Design the shaft that carries and turns a damper blade in a cabinet's extract collar, 97.6 mm in bore, where it runs in two opposite 10.3 mm holes through the 2 mm wall. Measured along the shaft from the collar's axis, the blade (a disc 85 mm across and 1.5 mm thick) has 4.5 mm holes at 25 mm to each side; a lever lies from 71 to 75 mm, its 10.3 mm hole narrowed to 6.4 mm between two flats; and a fixed 2 mm plate with a 6.6 mm hole follows, then a washer and an M6 wing nut, which must lock the damper by clamping plate against lever. The shaft goes in from the side away from the lever and the blade from above; air at 10 to 40 °C loads the blade with under 2 N, and 200 shafts are needed a year.

Air puts almost no load on this shaft, so assembly and clamping set its shape. It is 10 mm bright stainless bar, used at its drawn diameter. Paint would wear off in the collar's holes, and stainless needs none.

A flat 86 mm long and 2 mm deep seats the 85 mm blade. It leaves 8 mm of metal for two tapped M4 holes, and full round bar where the shaft runs in the collar.

At 71 mm two flats, 6.2 mm apart, begin with a shoulder. The lever slides over the 6 mm neck, onto the flats and against that shoulder. The flats end at 74.7 mm, 0.3 mm inside the lever's outer face. The wing nut therefore squeezes the plate against the lever and never against the shaft itself.

The neck is turned and threaded M6, then seat and flats are milled parallel, so the lever lines up with the blade.

The model, in build123d:

```python
"""Damper shaft."""

from build123d import *

THIN = 2  # thickness of the fixed plate
LOCK_X = 77
SHAFT = 10
SHAFT_FROM = -55
SHAFT_TO = 99
SHAFT_FLATS = 6.2
BLADE_SEAT = 3
BLADE_SEAT_L = 86
BLADE_SCREW = 25
LEVER_T = 4
LEVER_X = LOCK_X - THIN - LEVER_T
SHAFT_NECK = LEVER_X + LEVER_T - 0.3
UP, CUT = (Align.CENTER, Align.CENTER, Align.MIN), Mode.SUBTRACT


def step(d, z0, z1, mode=Mode.ADD):
    """A cylinder on the z axis."""
    with Locations((0, 0, z0)):
        Cylinder(d / 2, z1 - z0, align=UP, mode=mode)


def bore(d, z0, z1):
    step(d, z0, z1, CUT)


def block(x, y, z, mode=Mode.ADD):
    """A box between two values on each axis."""
    with Locations((sum(x) / 2, sum(y) / 2, sum(z) / 2)):
        Box(x[1] - x[0], y[1] - y[0], z[1] - z[0], mode=mode)


def rim(part, d, z):
    """The circular edge of that diameter at that height."""
    return part.edges().filter_by(GeomType.CIRCLE).filter_by(lambda e: abs(2 * e.radius - d) + abs(e.arc_center.Z - z) < 0.01)


with BuildPart() as shaft:
    step(SHAFT, SHAFT_FROM, SHAFT_NECK)
    step(6, SHAFT_NECK, SHAFT_TO)
    chamfer(rim(shaft, SHAFT, SHAFT_FROM) + rim(shaft, 6, SHAFT_TO), 0.6)
    block((-SHAFT, SHAFT), (BLADE_SEAT, SHAFT), (-BLADE_SEAT_L / 2, BLADE_SEAT_L / 2), CUT)
    for y in ((SHAFT_FLATS / 2, SHAFT), (-SHAFT, -SHAFT_FLATS / 2)):
        block((-SHAFT, SHAFT), y, (LEVER_X, SHAFT_NECK), CUT)
    with Locations(Plane.XZ), GridLocations(0, 2 * BLADE_SCREW, 1, 2):
        bore(4, -SHAFT, SHAFT)

result = shaft.part
```
